A teaching robot for young children needs a left eye: a plain dark, shiny shape, with no camera or lamp in it. It is bonded to the front of a white face, and its seat will be cut to suit your outline, up to 1.1 mm deep.

The face's level sections are half ellipses about the head's upright axis. With heights from the nodding axis, they are 95 mm in half width and 96 mm deep at 13 mm, 100 and 97 at 48 mm, 99 and 93 at 81 mm, and 93 and 85 at 110 mm. The eye's middle lies 46 mm from the face's centre line and 64 mm above the nodding axis. Small fingers will pick at its edge. Indoor use, 20 a year.

The eye has to follow a doubly curved face and shine, and only twenty are wanted. Black resin printing gives that curve directly, and its fine surface polishes well. The supports go on the back, where the bond hides their marks.

The outline is an oval of 51 x 73 mm, seen from the front, with its top leaning 22 degrees toward the middle of the face. It is large, so it reads as an eye from across a room, and it still ends nearly 19 mm short of the centre line, which leaves 37 mm between a pair.

The piece is 2 mm thick and both its faces follow the skin. One millimetre sits in the seat, whose wall holds the edge against picking fingers. The other millimetre stands proud, so the eye catches light as a separate shape. Left sharp, the front rim of that proud part would be an edge of about 80 degrees on the side toward the middle of the face, and small fingers would find it. The whole front rim is therefore rounded to 0.5 mm.

CAD program (CadQuery, mm):

```python
"""Eye left, drawn where it sits on the robot: z runs up from the floor, with the nodding axis at z = 790.
The face's centre line is at x = 0, the robot's left is +x, and the face looks to -y."""

import math
import cadquery as cq

FACE_ROWS = [(733, 12, -20, 6, -6, 2, 2), (737, 35, -55, 30, -4, 2, 2), (746, 56, -75, 52, -2, 2, 2), (762, 74, -87, 70, 0, 2, 2),
             (780, 86, -93, 82, 0, 2, 2), (803, 95, -96, 90, 0, 2, 2), (838, 100, -97, 94, 0, 2, 2), (871, 99, -93, 92, 0, 2, 2),
             (900, 93, -85, 85, 0, 2, 2), (935, 76, -66, 66, 0, 2, 2)]
EYE_X, EYE_Z, EYE_A, EYE_B, EYE_SLANT, EYE_T, EYE_RIM_R = 46, 854, 25.5, 36.5, 22, 2, 0.5


def running(steps):
    """The running total of the steps, from 0."""
    totals = [0]
    for step in steps:
        totals.append(totals[-1] + step)
    return totals


def faired(rows, count):
    """count rows along a natural cubic spline through the given ones."""
    steps = [math.dist(a, b) ** 0.5 for a, b in zip(rows, rows[1:])]
    knots = running(steps)
    bows = [[0] * len(rows[0]) for _ in rows]
    for _ in range(40):
        for k, (g, h) in enumerate(zip(steps, steps[1:]), 1):
            bows[k] = [(6 * ((c - b) / h - (b - a) / g) - g * p - h * q) / (2 * (g + h))
                       for a, b, c, p, q in zip(rows[k - 1], rows[k], rows[k + 1], bows[k - 1], bows[k + 1])]
    out = []
    for i in range(count):
        s = knots[-1] * i / (count - 1)
        k = min(sum(knot <= s for knot in knots), len(steps)) - 1
        t = (s - knots[k]) / steps[k]
        out.append([a + t * (b - a) - steps[k] ** 2 / 6 * t * (1 - t) * ((2 - t) * p + (1 + t) * q)
                    for a, b, p, q in zip(rows[k], rows[k + 1], bows[k], bows[k + 1])])
    return out


def spaced(points, count):
    """count points at even steps round a closed outline."""
    run = running((b - a).Length for a, b in zip(points, points[1:]))
    out = []
    for k in range(count):
        s = run[-1] * k / count
        i = sum(r <= s for r in run) - 1
        out.append(points[i] + (points[i + 1] - points[i]) * ((s - run[i]) / (run[i + 1] - run[i])))
    return out


def oval(z, x0, x1, xm, y0, y1, ym, front=2, rear=2, count=24):
    """A level section of four quarter ovals about xm, ym; fullness 2 is an ellipse."""
    points = []
    for k in range(241):
        c, s = -math.sin(k * math.pi / 120), math.cos(k * math.pi / 120)
        n = rear if s > 0 else front
        r = (abs(c) ** n + abs(s) ** n) ** (-1 / n)
        points.append(cq.Vector(xm + r * c * (x1 - xm if c > 0 else xm - x0), ym + r * s * (y1 - ym if s > 0 else ym - y0), z))
    return spaced(points, count)


def sections():
    """The rings of points that the face is lofted through."""
    return [oval(z, -half, half, 0, *rest) for z, half, *rest in faired(FACE_ROWS, 2 * len(FACE_ROWS))]


def body(inset=0.0):
    """A smooth solid through the face's sections, set in all round by inset (out, if negative)."""
    rings, wires = sections(), []
    count = len(rings[0])
    half = count // 2

    def inward(k, i):
        along = rings[min(k + 1, len(rings) - 1)][i] - rings[max(k - 1, 0)][i]
        return along.cross(rings[k][(i + 1) % count] - rings[k][i - 1]).normalized()

    middle = rings[len(rings) // 2]
    way = math.copysign(1, inward(len(rings) // 2, 0).dot(middle[half] - middle[0]))
    for k, ring in enumerate(rings):
        points = [p + inward(k, i) * (inset * way) for i, p in enumerate(ring)]
        if k in (0, len(rings) - 1):
            square = (ring[count // 3] - ring[0]).cross(ring[2 * count // 3] - ring[0]).normalized()
            level = sum(p.dot(square) for p in points) / count
            points = [p + square * (level - p.dot(square)) for p in points]

        def heading(i):
            return ((points[i + 1] - points[i - 1]) * 8 - (points[i + 2] - points[i - 2])) * (1 / 12)

        wires.append(cq.Wire.assembleEdges([
            cq.Edge.makeSpline((points + points[:1])[a:a + half + 1], tangents=[heading(a), heading(b)],
                               parameters=list(range(half + 1)), scale=False)
            for a, b in ((0, half), (half, 0))]))
    return cq.Workplane(obj=cq.Solid.makeLoft(wires))


def make_eye_left():
    return (
        cq.Workplane("XZ", origin=(0, -30, 0))
        .center(EYE_X, EYE_Z)
        .ellipse(EYE_A, EYE_B, rotation_angle=EYE_SLANT)
        .extrude(90)
        .intersect(body(-EYE_T / 2))
        .cut(body(EYE_T / 2))
        .faces("<Y").edges().fillet(EYE_RIM_R)  # the front rim, which small fingers pick at
    )


result = make_eye_left()
```
